Two of these blades make an anticlockwise rotor of a spray drone, each turning on an upright pivot 42 mm from the rotor's axis so that it can be laid back for transport. Together they lift 142 N at 2,550 rpm and 238 N at 3,300 rpm, from a motor that gives 7 N·m continuously and 14 at peak, and they may sweep a circle of up to 1,200 mm. With the pivot as datum, the root takes a pressed-in metal insert of 22 mm diameter, lies between two washers 16 mm apart and must clear the hub's centre block, which begins 22 mm inward; the blades work in sun and spray at up to 40 °C, and 2,400 are needed a year.

At 2,400 a year a twisted blade is a moulding. PA6-GF30 is light and tough; the mould parts along the camber surface.

The tip lies 483 mm from the pivot, so the rotor is 1,050 mm across. A blade weighs about 0.144 kg, centred 0.23 m from the axis, and pulls 4 kN at 3,300 rpm. The eye is 33 mm wide and 15.8 thick. Beside the insert, 4,000 / (11 × 15.8) gives a mean of 23 MPa. At the hole's edge it peaks at about 2.4 times that, 55 MPa, where moist PA6-GF30 breaks at roughly 90 at 40 °C. Fatigue and the weld line round the eye eat into that margin of 1.6, so before any flies, sample blades, moist and at 40 °C, must stand 4,000 rpm on a shielded rig, under 1.47 times the pull, and others as many runs from rest to 3,300 rpm as a blade is to make flights.

An oval neck runs from the eye into the aerofoil without a step. Four grooves from below core its thick part, along the pull. Pitch falls from 18° to 6.5° at the tip, and the widest chord is 85 mm. The aerofoil lies 1.4 mm above the eye's middle from 48 to 220 mm out, falling to 0.8 at the tip, so that the pull takes back some of the lift's bending. Its thickest point is at 19% of the chord over most of the span, which keeps the mass forward against flutter; a whirl test must confirm the margin. The eye is reamed after moulding.

The model, in FreeCAD:

```python
"""Blade CCW."""

import math
import FreeCAD as App
import Part
from FreeCAD import Vector

SIDES = (1, -1)  # the two signs, for mirrored features


def sin(a):
    return math.sin(math.radians(a))


def tan(a):
    return math.tan(math.radians(a))


def both(half):
    """An outline from its half at +y."""
    return [*half, *((p[0], -p[1], *p[2:]) for p in reversed(half) if p[1])]


def rect(x0, x1, y0, y1, r=0):
    return [(x0, y0, r), (x1, y0, r), (x1, y1, r), (x0, y1, r)]


EYE_D = 33
ROOT_W = 32.4
ROOT_T = 15.8
ROOT_END = 18
ROOT_GROOVES, ROOT_GROOVE_W, ROOT_GROOVE_END, ROOT_SKIN = [(9, 11.6), (15.2, 3.9)], 2.8, 94, 3.6  # where each pair starts: they core the thick root from below, along its pull
INSERT_D = 22  # an aluminium insert spreads the pivot's load in the eye
CAMBER = 0.04
TRAILING_T = 0.8
BLADE_RISE = 1.4  # the aerofoil lies over the eye's middle, so that its pull takes back the bending of its lift
BLADE = [(-17, 20, -20, 0, 25, 0.5), (0, 20, -20, 0, 25, 0.5), (9, 17.5, -17.5, 0, 21.5, 0.5), (ROOT_END, 16.1, -16.1, 0, 17, 0.5), (32, 18.5, -21, 5, 11.2, 0.42), (48, 20.5, -27, 12, 8, 0.33), (61, 23, -33.5, 15, 6.8, 0.29),
         (75, 26, -40, 17, 6.2, 0.26), (91, 29, -46.5, 18, 5.9, 0.23), (108, 31, -50, 18, 5.8, 0.21), (150, 31, -47, 15.5, 5.8, 0.19), (185, 30, -43, 14, 5.8, 0.19), (220, 29, -39, 12.5, 5.8, 0.19),
         (260, 27.5, -35, 11, 5.7, 0.19), (300, 26, -31, 10, 5.6, 0.19), (345, 24, -26.5, 9, 5.2, 0.19), (390, 22, -22, 8, 4.5, 0.19), (425, 20, -18.5, 7.5, 3.7, 0.19), (455, 18, -15, 7, 2.9, 0.19), (483, 12, -8, 6.5, 2.2, 0.19)]
CHORD_STEPS = (1, 0.9, 0.76, 0.58, 0.38, 0.21, 0.09, 0.02)


def directions(points):
    """Each corner of a closed outline: its place, radius, directions to its neighbours and half the angle between them."""
    out = []
    for before, here, after in zip([points[-1], *points], points, [*points[1:], points[0]]):
        p, r = Vector(here[0], here[1], 0), here[2] if len(here) > 2 else 0
        a, b = ((Vector(q[0], q[1], 0) - p).normalize() for q in (before, after))
        out.append((p, r, a, b, math.degrees(a.getAngle(b)) / 2))
    return out


def corners(points):
    """Each corner (x, y, radius) of a closed outline as the start, middle and end of its arc; a sharp one as one point."""
    out = []
    for p, r, a, b, half in directions(points):
        out.append((p + a * (r / tan(half)), p + (a + b).normalize() * (r / sin(half) - r), p + b * (r / tan(half))) if r else (p,))
    return out


def inset(points, d):
    """An anticlockwise outline moved inwards by d."""
    out = []
    for p, r, a, b, half in directions(points):
        turn = 1 if a.cross(b).z < 0 else -1
        q = p + (a + b).normalize() * (turn * d / sin(half))
        out.append((q.x, q.y, r - turn * d if r else 0))
    return out


def outline(points, z):
    arcs, edges = corners(points), []
    for here, after in zip(arcs, [*arcs[1:], arcs[0]]):
        if len(here) == 3:
            edges.append(Part.Arc(*here).toShape())
        if (after[0] - here[-1]).Length > 1e-6:
            edges.append(Part.LineSegment(here[-1], after[0]).toShape())
    return Part.Wire(edges).translated(Vector(0, 0, z))


def prism(points, z0, z1, draft):
    """An outline drawn from z0 to z1, narrowing on the way by the draft."""
    top = inset(points, (z1 - z0) * tan(draft))
    return Part.makeLoft([outline(points, z0), outline(top, z1)], True, True)


def camber_line(row, u):
    """A point of a blade section's middle line, u from 0 at the leading edge to 1."""
    x, lead, trail, pitch, *_ = row
    y = lead + (trail - lead) * u
    return Vector(x, y, y * tan(pitch) + min(pitch / 12, 1) * (4 * CAMBER * (lead - trail) * u * (1 - u) + BLADE_RISE))


def aerofoil(row):
    thick, crest = row[4:]
    drop = lambda u: math.sqrt(u / crest) * ((1 - u) / (1 - crest)) ** ((1 - crest) / crest / 2)
    fullness = lambda u: drop(u) * (1 + 1.6 * (0.5 - crest) * (1 - drop(u)))
    half = lambda u: (TRAILING_T * u + (thick - TRAILING_T * crest) * fullness(u)) / 2
    skin = [*(camber_line(row, u) + Vector(0, 0, half(u)) for u in CHORD_STEPS), camber_line(row, 0), *(camber_line(row, u) - Vector(0, 0, half(u)) for u in CHORD_STEPS[::-1])]
    curve = Part.BSplineCurve()
    curve.interpolate(Points=skin, Parameters=[float(i) for i in range(len(skin))])
    return Part.Wire([curve.toShape(), Part.LineSegment(skin[-1], skin[0]).toShape()])


def root_grooves():
    w = ROOT_GROOVE_W / 2 + 0.15
    return [prism(rect(x - w, ROOT_GROOVE_END, side * y - w, side * y + w, w - 0.01), -12, 7, 0.6) for x, y in ROOT_GROOVES for side in SIDES]


r, half = EYE_D / 2, ROOT_T / 2
eye = prism(both([(2 * r, ROOT_W / 2), (5, ROOT_W / 2, 30), (0.8, r, r - 1), (0.4 - r, r, r - 0.5)]), 0, half, 1)

part = Part.makeLoft([aerofoil(row) for row in BLADE], True, False, False, 8)

around_eye = Part.makeBox(2 * r + ROOT_END, 4 * r, ROOT_T, Vector(-2 * r, -2 * r, -half))
around_eye = around_eye.cut([eye, eye.mirror(Vector(0, 0, 0), Vector(0, 0, 1))])
above = Part.makeBox(4 * r, 4 * r, r - half, Vector(-2 * r, -2 * r, half))
below = Part.makeBox(4 * r, 4 * r, r - half, Vector(-2 * r, -2 * r, -r))
part = part.cut([around_eye, above, below]).removeSplitter()

under_skin = part.rotated(Vector(0, 0, 0), Vector(0, 1, 0), 1).translated(Vector(0, 0, -ROOT_SKIN))
part = part.cut([groove.common(under_skin).Solids[0] for groove in root_grooves()])

part = part.cut(Part.makeCylinder(INSERT_D / 2, ROOT_T + 2, Vector(0, 0, -half - 1)))

result = part.removeSplitter()
Part.show(result)
```
